The body of a 123 g camera quadcopter carries four motors, a flight board with a camera cage above it, and a battery below; 1,500 are needed a year, and cost counts for more than crash strength. From the middle of its top face, the motor axes stand at x and y ±40.7 mm, each with four M2 screws on a 9 mm circle, lying along and across the craft, and a shaft end with a 2.9 mm clip that reaches 1.5 mm down; four M2 screws on the x and y axes, 18.03 mm out, locate the board, and the two at the sides end in knurled nuts with a 3.2 x 2 mm shank, pressed in from below. Each rotor lifts with 1.25 N and blows down past the body, three 0.8 mm leads run in from each motor, a 2.4 GHz aerial trails underneath, and sockets under the board, 7 to 14 mm ahead of and behind the middle, are reached from below.

A flat plate carries everything here, so I rout it from 2.5 mm phenolic laminate. It is cheaper than carbon and does not screen the aerial; it is also less stiff and tough.

Solid arms would block the propellers' air. Each arm is therefore a 3.2 mm spar between two 2.6 mm struts, and the three leads, 2.6 mm wide together, lie on the spar. Bending at the arm's root is at most 1.25 x 39.5 / (8.4 x 2.5² / 6) = 5.6 MPa.

Motor holes are 2.2 mm, with a 4 mm relief for shaft and clip. The stack holes are only 2.1 mm, so that the screws locate the board. The two side ones open from below to 3.15 mm, 2 mm deep, which grips the 3.2 mm nuts and leaves 0.5 mm above them. Four ports save weight, and the front and rear ones give access to the sockets. Inside corners of 1.1 mm radius let a 2 mm cutter round.

CAD program (CadQuery, mm):

```python
"""Frame."""

import math
import cadquery as cq

DIAGONAL = 115
ARM = DIAGONAL / 2
MOTOR_XY = ARM / math.sqrt(2)
FRAME_T = 2.5
WAIST_CORNER, WAIST_R = 10, 32
ARM_EDGE = [(55, 6, 2.8), (57.4, 4.6, 1.2), (60.3, 7, 2.8)]  # along the diagonal, across it, corner radius
ARM_TIP, TIP_R, TIP_HOLE_D, TIP_HOLE_AT = 69, 2.6, 2.5, 64.5
STRUT_W, SPAR_W = 2.6, 3.2  # each arm is a middle spar between two struts
ARM_WINDOW_FROM, ARM_WINDOW_TO, WINDOW_CORNER = 18, 46, 1.1
PORT = [(7, 1.7), (14.7, 1.7), (14.7, 10.3), (10.3, 10.3)]  # half a port under the board's sockets
PORT_R, CENTRE_HOLE_D = 1.1, 5
M2_CLEAR = 2.2
MOTOR_PCD, MOTOR_RELIEF_D = 9, 4  # standard motor face: 4 x M2 on a 9 mm circle
STACK_SQUARE = 25.5  # standard whoop board pattern, turned 45 degrees
STACK_R = STACK_SQUARE / math.sqrt(2)
STACK_HOLE = 2.1  # close, so that the screws locate the stack
PRESS_NUT_L = 2
PRESS_NUT_SEAT = 3.15
ROTORS = {  # side, end, sense (1: anticlockwise from above), angle of the first blade
    "rear right": (1, -1, 1, -48), "front right": (1, 1, -1, -74), "front left": (-1, 1, 1, -21), "rear left": (-1, -1, -1, -147)}


def polar(r, angle):
    return r * math.cos(math.radians(angle)), r * math.sin(math.radians(angle))


def turned(x, y, angle):
    c, s = polar(1, angle)
    return x * c - y * s, x * s + y * c


def rounded(corners):
    """A closed outline inside the corners (x, y, radius), each rounded to its own radius."""
    points, arcs = [cq.Vector(x, y) for x, y, _ in corners], []
    for k, (*_, r) in enumerate(corners):
        at = points[k]
        back, on = (points[k - 1] - at).normalized(), (points[(k + 1) % len(points)] - at).normalized()
        half = back.getAngle(on) / 2
        reach = r / math.tan(half)
        arcs.append((at + back * reach, at + (back + on).normalized() * (r / math.sin(half) - r), at + on * reach))
    outline = cq.Workplane("XY").moveTo(arcs[-1][2].x, arcs[-1][2].y)
    for start, middle, end in arcs:
        outline = outline.lineTo(start.x, start.y).threePointArc((middle.x, middle.y), (end.x, end.y))
    return outline.close()


MOTORS = [(side * MOTOR_XY, end * MOTOR_XY) for side, end, *_ in ROTORS.values()]
MOTOR_HOLES = [polar(MOTOR_PCD / 2, 45 + 90 * k) for k in range(4)]
MOTOR_SCREWS = [turned(ARM + x, y, 90 * k - 45) for k in range(4) for x, y in MOTOR_HOLES]
STACK = [(0, -STACK_R), (0, STACK_R), (STACK_R, 0), (-STACK_R, 0)]
TIP_HOLES = [polar(TIP_HOLE_AT, 45 + 90 * k) for k in range(4)]
STRUT_ANGLE = math.degrees(math.atan2(WAIST_CORNER - ARM_EDGE[0][1], ARM_EDGE[0][0] - WAIST_CORNER))
WAIST_CENTRE = WAIST_CORNER * math.sqrt(2) + WAIST_R / math.sin(math.radians(45 + STRUT_ANGLE))


def frame_plate():
    arm = [*((s, -t, r) for s, t, r in ARM_EDGE), (ARM_TIP, 0, TIP_R), *ARM_EDGE[::-1], (WAIST_CORNER, WAIST_CORNER, WAIST_R)]
    outline = rounded([(*turned(s, t, 45 + 90 * k), r) for k in range(4) for s, t, r in arm])
    port = rounded([(s, t, PORT_R) for s, t in [*PORT, *((t, s) for s, t in PORT[-2::-1])]]).extrude(-FRAME_T)
    centre = cq.Vector(*polar(WAIST_CENTRE, 45))
    bend = centre + cq.Vector(*polar(WAIST_R + STRUT_W, -90 - STRUT_ANGLE))
    root = cq.Vector(ARM_WINDOW_FROM, centre.y - math.sqrt((WAIST_R + STRUT_W) ** 2 - (centre.x - ARM_WINDOW_FROM) ** 2))
    end = cq.Vector(ARM_WINDOW_TO, bend.y - (ARM_WINDOW_TO - bend.x) * math.tan(math.radians(STRUT_ANGLE)))
    middle = centre + ((root + bend) * 0.5 - centre).normalized() * (WAIST_R + STRUT_W)
    window = (
        cq.Workplane("XY")
        .moveTo(root.x, root.y)
        .threePointArc((middle.x, middle.y), (bend.x, bend.y))
        .lineTo(end.x, end.y)
        .lineTo(end.x, SPAR_W / 2)
        .lineTo(root.x, SPAR_W / 2)
        .close()
        .extrude(-FRAME_T)
        .edges("|Z")
        .filter(lambda e: abs(e.Center().x - bend.x) > 1)
        .fillet(WINDOW_CORNER)
        .mirror("XZ", union=True)
    )
    plate = outline.extrude(-FRAME_T)
    for k in range(4):
        for opening in (window, port):
            plate = plate.cut(opening.rotate((0, 0, 0), (0, 0, 1), 45 + 90 * k))
    return plate


press_nut_seats = (
    cq.Workplane("XY", origin=(0, 0, -FRAME_T))
    .pushPoints(STACK[2:])
    .circle(PRESS_NUT_SEAT / 2)
    .extrude(PRESS_NUT_L)
)

frame = (
    cq.Workplane("XY")
    .add(frame_plate().val())
    .pushPoints(MOTOR_SCREWS).hole(M2_CLEAR)
    .pushPoints(STACK).hole(STACK_HOLE)
    .cut(press_nut_seats)
    .pushPoints(MOTORS).hole(MOTOR_RELIEF_D)
    .pushPoints(TIP_HOLES).hole(TIP_HOLE_D)
    .pushPoints([(0, 0)]).hole(CENTRE_HOLE_D)
)

result = frame
```
